Three equal cranks in a reducer turn a gear's rotation into the orbit of two discs. Heights are from the reducer's rear face.

- Two taper roller bearings, bore 17 mm, have cones 12 mm wide at heights 11 to 23 and 47 to 59. A 1 mm washer, bore 18.2 mm, lies inside each.
- Between heights 24 and 46 sit two roller sets, 26 mm inside and 11 mm of room each. Their centres are 1.5 mm off the axis on opposite sides, and the rollers run directly on the crank.
- A gear at heights 68 to 76 drives it through a ten-tooth involute spline, module 1.25, pressure angle 20 degrees, profile shift +0.8, 15 mm over the tips. 15 mm circlips hold the gear, with their facing sides at 69.5 and 74.5.
- Torque is 8.6 N m in work and 43 N m in an emergency, when a bearing takes up to 20 kN.
- All three cranks must run in phase, and the fitter must see how they stand.
- Room ends at height 84. 24,000 a year.

Because the rollers run on the crank itself, both eccentrics need a hard, ground surface over a tough core: 16MnCr5, turned from bar, carburised and ground. The journals are 17.02 mm, a light press in the cones. At the eccentric's face, 7 mm from the middle of the cone, 20 kN bends the journal with at most 140 N m, or 289 MPa, and a 0.5 mm fillet eases the corner.

A 1 mm groove, 21.5 mm across its floor, lets the grinding wheel run out between the eccentrics.

The spline is shaped, so its cutter runs out into a neck of 11.3 mm. In an emergency that neck sees 152 MPa of shear. Two circlip grooves, 14.3 mm across, cut through the spline.

Phase comes from one master tooth, from which both eccentrics are set. A 2 mm hole in the rear end marks it for the fitter. Centre holes at both ends carry the shaft through turning and grinding.

The part in build123d (millimetres):

```python
"""Crankshaft."""

import math
from build123d import *

ECCENTRICITY = 1.5
EDGE = 0.5  # chamfer on machined edges
BEARING_PRESS = 0.02  # n6 on the journals, in the bearings' cones
PRESSURE_ANGLE = 20
PIN_ZONE_Z = (24, 46)
MID_Z = sum(PIN_ZONE_Z) / 2
ECCENTRIC_W = (PIN_ZONE_Z[1] - PIN_ZONE_Z[0]) / 2
WASHER_T = 1
POST_Z = (PIN_ZONE_Z[0] - WASHER_T, PIN_ZONE_Z[1] + WASHER_T)
TAPER_BORE = 17
TAPER_CONE_W = 12
ECCENTRIC_D = 26
GEAR_Z, GEAR_W = 68, 8
RECESS_DEPTH = 1.5
CRANK_Z = (10.5, 77.5)
JOURNAL_D, JOURNAL_TOP_Z = TAPER_BORE + BEARING_PRESS, POST_Z[1] + TAPER_CONE_W + EDGE  # it carries the whole cone
SHOULDER_R, NECK_R = 0.5, 1  # fillets
RELIEF_D, RELIEF_W = 21.5, 1  # round-bottomed run-out for the wheel between the eccentrics
SPLINE_D, SPLINE_TEETH, SPLINE_MODULE, SPLINE_SHIFT = 15, 10, 1.25, 0.8  # stub teeth
SPLINE_PLAY = 0.005  # a snug fit, gear and crank matched by size
SPLINE_FOOT_Z, NECK_D, NECK_Z = 67.3, 11.3, 63.3  # the spline is shaped into a short relief at its root diameter
TIMING_R, TIMING_D, TIMING_DEPTH = 5.5, 2, 1.5  # a hole in the rear end marks the master tooth, from which both eccentrics are cut
CENTRE_HOLE_D, CENTRE_PILOT_D, CENTRE_DEPTH = 4.25, 2, 4.5  # DIN 332 A2
CLIP_T, CLIP_GROOVE_D, CLIP_GROOVE_W = 1, 14.3, 1.1  # DIN 471 15 x 1
CLIP_Z = (GEAR_Z + RECESS_DEPTH - CLIP_T, GEAR_Z + GEAR_W - RECESS_DEPTH)
CLIP_GROOVE_Z = (CLIP_Z[0] + CLIP_T - CLIP_GROOVE_W, CLIP_Z[1])


def polar(radius, angle):
    return radius * math.cos(math.radians(angle)), radius * math.sin(math.radians(angle))


def section(*corners):
    """Half section for a revolve, from corners (diameter, z) or (diameter, z, chamfer)."""
    points = [Vector(corner[0] / 2, corner[1]) for corner in corners]
    outline = []
    for k, (corner, point) in enumerate(zip(corners, points)):
        beside = (points[k - 1], points[(k + 1) % len(points)])
        outline += [point + (other - point).normalized() * corner[2] for other in beside] if len(corner) > 2 else [point]
    with BuildSketch(Plane.XZ) as sketch:
        with BuildLine():
            Polyline(*outline, close=True)
        make_face()
    return sketch.sketch


def flank(module, teeth, shift, tip_d, thinner):
    """One flank of an involute tooth on +x, as (radius, angle) from root to tip."""
    alpha = math.radians(PRESSURE_ANGLE)
    base, root = module * teeth / 2 * math.cos(alpha), module * (teeth / 2 - 1.25 + shift)
    half = (math.pi / 2 + 2 * shift * math.tan(alpha) - thinner / module) / teeth + math.tan(alpha) - alpha
    first, last = (math.sqrt(max(r / base, 1) ** 2 - 1) for r in (root, tip_d / 2))
    rolls = [math.sqrt(first**2 + (last**2 - first**2) * k / 6) for k in range(7)]
    return root, [(base * math.hypot(1, t), math.degrees(half - t + math.atan(t))) for t in rolls]


def gear_outline(module, teeth, shift, tip_d, thinner=0, phase=0):
    root, side = flank(module, teeth, shift, tip_d, thinner)
    foot, pitch = side[0][1], 360 / teeth
    with BuildSketch() as sketch:
        with BuildLine():
            for middle in (phase + pitch * k for k in range(teeth)):
                for hand in (-1, 1):
                    Spline(*[polar(r, middle + hand * a) for r, a in side])
                    if side[0][0] - root > 0.001:
                        Line(polar(root, middle + hand * foot), polar(side[0][0], middle + hand * foot))
                ThreePointArc(*[polar(tip_d / 2, middle + hand * side[-1][1]) for hand in (-1, 0, 1)])
                ThreePointArc(*[polar(root, middle + a) for a in (foot, pitch / 2, pitch - foot)])
        make_face()
    return sketch.sketch


def centre_hole_corners(end, way):
    """A 60 degree centre hole in the shaft's end, from the axis to its mouth; way points into the shaft."""
    cone = (CENTRE_HOLE_D - CENTRE_PILOT_D) / 2 / math.tan(math.radians(30))
    point = CENTRE_PILOT_D / 2 / math.tan(math.radians(59))
    return [(0, end + way * (CENTRE_DEPTH + point)), (CENTRE_PILOT_D, end + way * CENTRE_DEPTH), (CENTRE_PILOT_D, end + way * cone), (CENTRE_HOLE_D, end)]


def circles(part, d, heights):
    """The round edges of one diameter that lie at these heights."""
    return [edge for edge in part.edges().filter_by(GeomType.CIRCLE) if abs(2 * edge.radius - d) < 0.001 and any(abs(edge.arc_center.Z - z) < 0.001 for z in heights)]


grooves = [corner for z in CLIP_GROOVE_Z for corner in ((SPLINE_D, z), (CLIP_GROOVE_D, z), (CLIP_GROOVE_D, z + CLIP_GROOVE_W), (SPLINE_D, z + CLIP_GROOVE_W))]
body = section(
    *centre_hole_corners(CRANK_Z[0], 1), (JOURNAL_D, CRANK_Z[0], EDGE), (JOURNAL_D, JOURNAL_TOP_Z),
    (NECK_D, NECK_Z), (NECK_D, SPLINE_FOOT_Z), (SPLINE_D, SPLINE_FOOT_Z), *grooves, (SPLINE_D, CRANK_Z[1]), *centre_hole_corners(CRANK_Z[1], -1)[::-1])
eccentric = section((0, 0), (ECCENTRIC_D, 0), (ECCENTRIC_D, ECCENTRIC_W, EDGE), (0, ECCENTRIC_W))
spline = gear_outline(SPLINE_MODULE, SPLINE_TEETH, SPLINE_SHIFT, SPLINE_D + 0.2, SPLINE_PLAY)
timing_hole = section((0, 0), (TIMING_D, 0), (TIMING_D, TIMING_DEPTH), (0, TIMING_DEPTH + TIMING_D / 2 / math.tan(math.radians(59))))
with BuildPart() as mark:
    revolve(timing_hole, Axis.Z)
with BuildPart() as cam:
    revolve(eccentric, Axis.Z)
with BuildPart() as crank:
    revolve(body, Axis.Z)
    with Locations(Location((ECCENTRICITY, 0, MID_Z)), Location((-ECCENTRICITY, 0, MID_Z), (180, 0, 0))):
        add(cam.part)
    fillet(circles(crank, JOURNAL_D, PIN_ZONE_Z), SHOULDER_R)
    fillet(circles(crank, NECK_D, (NECK_Z, SPLINE_FOOT_Z)), NECK_R)
    with BuildSketch(Plane.XZ):
        with Locations((RELIEF_D / 2, MID_Z)):
            SlotOverall(ECCENTRIC_D / 2, RELIEF_W, align=(Align.MIN, Align.CENTER))
    revolve(axis=Axis.Z, mode=Mode.SUBTRACT)
    with BuildSketch(Plane.XY.offset(SPLINE_FOOT_Z - NECK_R)):
        Circle(SPLINE_D)
        add(spline, mode=Mode.SUBTRACT)
    extrude(amount=CRANK_Z[1] - SPLINE_FOOT_Z + NECK_R, mode=Mode.SUBTRACT)
    with Locations((TIMING_R, 0, CRANK_Z[0])):
        add(mark.part, mode=Mode.SUBTRACT)

result = crank.part
```
